Inner lid of a key-wound pocket watch. It stays shut while the owner winds, and is opened now and then by thumbnail. 300 a year.

Heights are from the plate's train side, radii from the movement's centre, angles from the hinge direction.

- Case rim: shelf at 2.6 mm; rim radius 20.76, up to 3.2 high. Opposite the hinge, a catch 12 mm wide stands out to radius 20.9 at height 2.85. On the hinge side the rim is cut straight across at 18.5 out, down to the shelf.
- Hinge axis: 19.3 out, 2.6 high; knuckles up to 1.3 in diameter, 16.24 long in all. The lid's own knuckle has a wedge to be soldered under the lid, its top 3.95 high at 17.1 out and 3.76 at 19.09.
- Key squares: one at the centre, 4.55 high; one 10.5 out at -152.5 degrees, 4.2 high. They stand in cups of 3.0 and 3.2 bore.
- Outer back: inside radius 21.7; inside height 5.7 at the centre, 4.37 at radius 20.
- Must swing at least 80 degrees.

The lid has little room between the setting square and the outer back, so it is a thin dome: 0.5 mm sheet brass, spun over a former, which suits 300 a year better than a press die. Its inside is 4.78 mm high at the centre, 0.23 above the square, and its outside stays under the back by 0.43 at the centre and 0.13 near the edge.

The lip leans in. It is spun upright and turned in last, off the former, which it would otherwise lock on. Its mouth has a radius of 20.78 mm, so it springs 0.12 mm over the catch but clears the rest of the rim by 0.02. At the hinge the lid is cut straight at 19.09 mm, and rebated underneath by 0.65 mm to clear the knuckles. The dome's underside follows the wedge with 0.06 mm for solder.

Two 3 mm holes let the key reach both cups. A thumbnail nick, up to 5.8 mm wide and 0.6 high, goes up to 0.2 mm into the lip and leaves a 0.3 mm wall. That is shallow, and a short nail may need a case knife.

CAD program (FreeCAD, mm):

```python
"""Dust cover."""

from math import atan2, cos, degrees, radians, sin, sqrt

import FreeCAD as App
import Part
from FreeCAD import Vector


def polar(r, angle, start=(0, 0)):
    return start[0] + r * cos(radians(angle)), start[1] + r * sin(radians(angle))


def bearing(a, b):
    return degrees(atan2(b[1] - a[1], b[0] - a[0]))


GREAT = (0.3, 62, 8)


def centres(pair):
    return pair[0] * (pair[1] + pair[2]) / 2


CENTRE = (0, 0)
BARREL = polar(centres(GREAT), 191)
COVER_RIM = 20.9
COVER_SEAT = 2.6
SNAP = 0.12
SHOULDER_Z = 3
COVER_SHELL = (0.5, 0.7, 190)
COVER_HINGE = (-16.5, 19.3, COVER_SEAT)
COVER_EDGE = 19.09
KNUCKLE_D = 1.3
REBATE = KNUCKLE_D / 2  # from the pin to the lid
KEY_HOLE = 3
NICK_WAY = 150
NICK_W = 6
NICK_DEEP = 0.6
COVER_NICK = COVER_RIM + 0.3


def beyond(way, start, z0, z1, width=60, length=10):
    """What lies further than start in a direction, between two heights."""
    box = Part.makeBox(length, width, z1 - z0, Vector(start, -width / 2, z0))
    return box.rotated(Vector(0, 0, 0), Vector(0, 0, 1), way)


def shell_side(rim, seat, shell, out):
    """One face of a lid, from its mouth to its crown: the inside, or out further."""
    _, corner, dome = shell
    lean = degrees(atan2(rim - corner, sqrt((dome - corner) ** 2 - (rim - corner) ** 2)))
    bend = polar(corner + out, (90 - lean) / 2, (rim - corner, SHOULDER_Z))
    knee = polar(corner + out, 90 - lean, (rim - corner, SHOULDER_Z))
    dome_z = knee[1] - (dome + out) * cos(radians(lean))
    arch = polar(dome + out, 90 - lean / 2, (0, dome_z))
    crown = (0, dome_z + dome + out)
    points = (rim - SNAP + out, seat), (rim + out, SHOULDER_Z), bend, knee, arch, crown
    return [Vector(x, 0, z) for x, z in points]


def lid_blank(rim, seat, shell):
    """Its lip leans in, and springs over the catch on the case rim."""
    mouth, shoulder, bend, knee, arch, crown = shell_side(rim, seat, shell, shell[0])
    in_mouth, in_shoulder, in_bend, in_knee, in_arch, in_crown = shell_side(rim, seat, shell, 0)
    profile = [
        Part.LineSegment(mouth, shoulder),
        Part.Arc(shoulder, bend, knee),
        Part.Arc(knee, arch, crown),
        Part.LineSegment(crown, in_crown),
        Part.Arc(in_crown, in_arch, in_knee),
        Part.Arc(in_knee, in_bend, in_shoulder),
        Part.LineSegment(in_shoulder, in_mouth),
        Part.LineSegment(in_mouth, mouth),
    ]
    face = Part.Face(Part.Wire([curve.toShape() for curve in profile]))
    return face.revolve(Vector(0, 0, 0), Vector(0, 0, 1), 360)


KEY_HOLES = [CENTRE, polar(centres(GREAT), bearing(CENTRE, BARREL) - COVER_HINGE[0])]  # over the two squares

cover = lid_blank(COVER_RIM, COVER_SEAT, COVER_SHELL)
cover = cover.cut(beyond(0, COVER_EDGE, 0, 10))
cover = cover.cut(beyond(0, COVER_HINGE[1] - REBATE, 0, COVER_SEAT + REBATE))
cover = cover.cut(beyond(NICK_WAY, COVER_NICK, 0, COVER_SEAT + NICK_DEEP, NICK_W))  # thumbnail nick
for x, y in KEY_HOLES:
    cover = cover.cut(Part.makeCylinder(KEY_HOLE / 2, 10, Vector(x, y, 0)))

result = cover.removeSplitter()
Part.show(result)
```
